- Locks a power module in its bay; a thumb pushes it right to release, with 15 N at most, and it must return by itself.
- Datum, mm: x from the module's left side, y back from its face, z up from its underside.
- Mounting face: x 1.6, y 29.6 to 66; 2 mm rivets at y 54, z 21.5 and 31.5. A 3.8 collar stands through at y 60, z 26.5.
- Left wall: inner face x 0.8, forward of y 27; it ends at z 36.5 ahead of y 13.
- An inlet fills the space below z 30.75, back to y 16.
- The face is open above z 36.5, as far as x 15.3.
- Bay slot: front edge y 4.5, z 36 to 39, 3 deep; bay wall 0.5 from the module.
- A thumb piece is held by an M3 screw about 10 ahead of the face.
- Locked pull: 150 N. Quantity: 30,000 a year.

Arm, hinge and return spring can be one strip, so I use stainless spring steel 301, 0.8 thick, from a progressive die and tumbled smooth.

The leaf is 17 high and bends over its length ahead of y 50. With 15 N at the screw the section through the rivet holes sees 15 × 64 / 1.37 = 700 MPa, which is why plain steel will not do. Free, it leans out 1.2°, which would carry it 20.4 × 0.8 / 37 = 0.44 into the mounting face at that face's front edge, y 29.6. So the face presses it back. Bent 4 ahead of its rivets, the leaf meets the face 3 × 4 = 12 ahead of them, at y 42, and lies flat and straight from there on.

Ahead of y 16.7 the leaf is cut away below to clear the inlet. Its top edge turns flat, with a radius of 3.2, four thicknesses, and runs out above the inlet as a tongue 5.8 wide. A round notch ends the bend without a sharp corner.

The catch, on the tongue, has a ramp behind for going in and a square edge in front for holding. Pressing the leaf straight takes it back by 45 × 0.8 / 37 = 1.0. A catch 2.4 proud on the free leaf would stand only 1.4 proud in place and enter the bay slot by 0.9, so this one is 1.0 longer: 3.4 proud when free, 2.4 in place, and 1.9 into the slot. Release bends the leaf by 1.0 + 1.9 = 2.9 at the catch, which takes about 8 N at the screw. This holds for a strip that leans 1.2° when free. A further 2.5° of bend is left out: the face already presses the leaf, and the extra bend would bring the release to about 13 N. A 150 N pull acts above both rivets, so the upper takes 150 × 16 / 10 = 240 N: 76 MPa. A 4.4 hole clears the collar.

CAD program (CadQuery, mm):

```python
"""Latch spring. A leaf along the left wall; its flange runs forward as the tongue and carries the catch."""

import math
import cadquery as cq

SHEET = 0.8
RELIEF = 1
M3 = 3
M3_CLEAR = 3.2
INLET_Z = 17
INLET_CUT = (27.5, 20)
INLET_BEHIND = 16
INLET_TOP = INLET_Z + INLET_CUT[0] / 2
RIVET_HOLE = 2.1
LEAF, LEAF_R, LEAF_Z = 0.8, 3.2, (18, 35)
TONGUE_X, TONGUE_W, TONGUE_Z, TONGUE_TIP = 4.8, 5.8, 37.1, -14
FLANGE_Y, LEAF_ROOT, TAIL_END, NOTCH_R = (13, 26), 50, 66, 2.5
LEAF_X, TAIL_SCREW = 2 * SHEET, (60, sum(LEAF_Z) / 2)
LEAF_RIVETS = [(LEAF_ROOT + 4, z) for z in (LEAF_Z[0] + 3.5, LEAF_Z[1] - 3.5)]
LEAF_LEAN = math.degrees(math.asin((LEAF_X - SHEET) / (LEAF_ROOT - FLANGE_Y[0])))
LEAF_HINGE = (LEAF_X + LEAF / 2, LEAF_ROOT, 0)
LEANING = cq.Location(LEAF_HINGE) * cq.Location((0, 0, 0), (0, 0, 1), -LEAF_LEAN) * cq.Location(LEAF_HINGE).inverse
CATCH_Y, CATCH_X = 5, -2.4  # leaning free, the catch stands 3.4 proud; in place, the leaf pressed straight, 2.4
TAB_AT, TAB_SCREW = (TONGUE_X + TONGUE_W / 2, -6, TONGUE_Z + LEAF), -4.2


def leaned(x, y):
    """A point of the upright leaf, seen from above, where the lean takes it."""
    return (LEANING * cq.Location((x, y, 0))).toTuple()[0][:2]


(front, back), (foot, head) = FLANGE_Y, LEAF_Z
right, flat, fold = TONGUE_X + TONGUE_W, LEAF_X + LEAF + LEAF_R, TONGUE_Z - LEAF_R
neck, behind = INLET_TOP + 0.5, INLET_BEHIND + 0.7
inner, outer = LEAF_X, LEAF_X + LEAF

flange = (
    cq.Workplane("XZ", origin=(0, front, 0))
    .moveTo(LEAF_X, neck)
    .lineTo(LEAF_X, fold)
    .tangentArcPoint((flat, TONGUE_Z + LEAF), relative=False)
    .lineTo(right, TONGUE_Z + LEAF)
    .lineTo(right, TONGUE_Z)
    .lineTo(flat, TONGUE_Z)
    .tangentArcPoint((LEAF_X + LEAF, fold), relative=False)
    .lineTo(LEAF_X + LEAF, neck)
    .close()
    .extrude(-(back - front))
)

leaf = (
    cq.Workplane("YZ", origin=(LEAF_X, 0, 0))
    .moveTo(front, neck)
    .lineTo(behind, neck)
    .lineTo(behind, foot)
    .lineTo(LEAF_ROOT - 1, foot)
    .lineTo(LEAF_ROOT - 1, head)
    .lineTo(back + 2 * NOTCH_R, head)
    .lineTo(back + 2 * NOTCH_R, fold)
    .threePointArc((back + NOTCH_R, fold - NOTCH_R), (back, fold))  # a round relief ends the flange
    .lineTo(front, fold)
    .close()
    .extrude(LEAF)
    .edges("|X")
    .filter(lambda edge: abs(edge.Center().y - behind) < 1e-4)
    .fillet(1)
)

tongue = (
    cq.Workplane("XY", origin=(0, 0, TONGUE_Z))
    .polyline([
        (TONGUE_X, TONGUE_TIP + 2), (TONGUE_X + 1.5, TONGUE_TIP), (right, TONGUE_TIP), (right, front), (flat, front),
        (flat, front - RELIEF), (LEAF_X, front - RELIEF), (CATCH_X, CATCH_Y + 1), (CATCH_X, CATCH_Y), (TONGUE_X, CATCH_Y),
    ])
    .close()
    .moveTo(TAB_AT[0], TAB_AT[1] + TAB_SCREW)
    .circle(M3_CLEAR / 2)
    .extrude(LEAF)
    .edges("|Z")
    .edges(cq.selectors.NearestToPointSelector((TONGUE_X, CATCH_Y, TONGUE_Z + LEAF / 2)))
    .fillet(1.5)
)

arm = flange.union(leaf).union(tongue)

# the tail lies flat on the wall and bends into the lean at the root
bend = (LEAF_R + LEAF / 2) * math.tan(math.radians(LEAF_LEAN) / 2)
tail = (
    cq.Workplane("XY", origin=(0, 0, foot))
    .moveTo(outer, TAIL_END)
    .lineTo(outer, LEAF_ROOT + bend)
    .tangentArcPoint(leaned(outer, LEAF_ROOT - bend), relative=False)
    .lineTo(*leaned(outer, LEAF_ROOT - 2))
    .lineTo(*leaned(inner, LEAF_ROOT - 2))
    .lineTo(*leaned(inner, LEAF_ROOT - bend))
    .tangentArcPoint((inner, LEAF_ROOT + bend), relative=False)
    .lineTo(inner, TAIL_END)
    .close()
    .extrude(head - foot)
)

holes = (
    cq.Workplane("YZ", origin=(LEAF_X, 0, 0))
    .pushPoints(LEAF_RIVETS)
    .circle(RIVET_HOLE / 2)
    .pushPoints([TAIL_SCREW])
    .circle((M3 + SHEET) / 2 + 0.3)
    .extrude(LEAF)
)

latch = tail.union(cq.Workplane(obj=arm.val().moved(LEANING))).cut(holes)

result = latch
```
